- Anchor on a quadcopter's deck: the battery strap passes under it.
- Datum: the deck's top face and the first of two holes; the second is 29.3 mm away.
- M2 x 6 screws come up through the 3 mm deck at both holes.
- The strap is 20 mm wide and about 2 mm thick, runs square to the line of holes and lies flat on the deck.
- In a crash the strap pulls up with 80 N in the middle.
- The battery stands close beside it, so it should be narrow.
- 2,000 a year.

With 80 N in the middle and feet that may slide a little but can't tip, the bending moment is 80 × 29.3 / 8 = 293 N mm. A section 2.4 mm wide and 2.1 mm high would see 166 MPa from that with square edges; with its two lower edges rounded by 0.5 mm it sees about 179. 6061-T6 yields at 240, so the bar stays straight, and it remains narrow beside the battery.

It is milled: profiled lying on its side, then tapped. The legs lean inward to shorten the bridge. They leave 24.7 mm at the deck and 21.5 mm at 2 mm height, so the strap lies flat. The bridge's underside is 5.3 mm up, which leaves room to thread the strap through. The strap pulls against the bridge's lower edges, which could cut it if they were sharp. The bridge's underside is only 16.1 mm long, so the 20 mm strap, once pulled up, also bears on the legs' inner edges. All these edges therefore have a 0.5 mm round, along the bridge and down both legs.

Only the feet are wider, 4.6 mm, to hold an M2 thread. They are 3 mm high, just what a 6 mm screw has left after the deck.

The part in CadQuery (millimetres):

```python
"""Strap bar, drawn on its side: y is up from the deck's top face, and x runs from the first hole to the second."""

import cadquery as cq

M2 = 2
LUG_H = 3
BAR_SPAN = 29.3
BAR_FOOT = 4.6
BAR_W = 2.4
BAR_BEVEL = 0.4
BAR_ROUND = 0.5  # of the edges that the strap pulls against
BAR = [(-BAR_FOOT / 2, 0), (BAR_FOOT / 2, 0), (6.6, 5.3, 2)]
BAR_BACK = [(5.7, 7.4, 3), (1.8, LUG_H, 1.1), (-BAR_FOOT / 2, LUG_H, 0.7)]  # legs and bridge are 2.1 thick


def outline(corners):
    """A polygon whose corners are (x, y) or (x, y, radius)."""
    points = [c[:2] for c in corners]
    sketch = cq.Sketch().polygon(points + points[:1])
    for x, y, radius in (c for c in corners if len(c) == 3):
        sketch.reset().vertices(cq.selectors.NearestToPointSelector((x, y, 0))).fillet(radius)
    return sketch.reset()


def flip_x(corners, about=0):
    return [(2 * about - c[0], *c[1:]) for c in reversed(corners)]


def bar_profile():
    return outline(BAR + flip_x(BAR, BAR_SPAN / 2) + flip_x(BAR_BACK, BAR_SPAN / 2) + BAR_BACK)


def bar_waist():
    """Where the bar is narrower than its feet."""
    return cq.Workplane("XY", origin=(BAR_SPAN / 2, 0, 0)).box(BAR_SPAN - BAR_FOOT, 4 * BAR_FOOT, BAR_FOOT)


def bar_middle():
    """Legs and bridge, with their lower edges rounded for the strap."""
    return (
        cq.Workplane("XY", origin=(0, 0, -BAR_W / 2))
        .placeSketch(bar_profile())
        .extrude(BAR_W)
        .intersect(bar_waist())
        .faces()
        .filter(lambda f: f.normalAt().y < -0.1)
        .edges("not |Z")
        .fillet(BAR_ROUND)
    )


holes = (
    cq.Workplane("XZ")
    .pushPoints([(0, 0), (BAR_SPAN, 0)])
    .circle(M2 / 2)
    .extrude(-(LUG_H + 1))
)

result = (
    cq.Workplane("XY", origin=(0, 0, -BAR_FOOT / 2))
    .placeSketch(bar_profile())
    .extrude(BAR_FOOT)
    .faces("|Z")
    .edges()
    .chamfer(BAR_BEVEL)
    .cut(bar_waist())  # only the feet stay
    .union(bar_middle())
    .cut(holes)
)
```
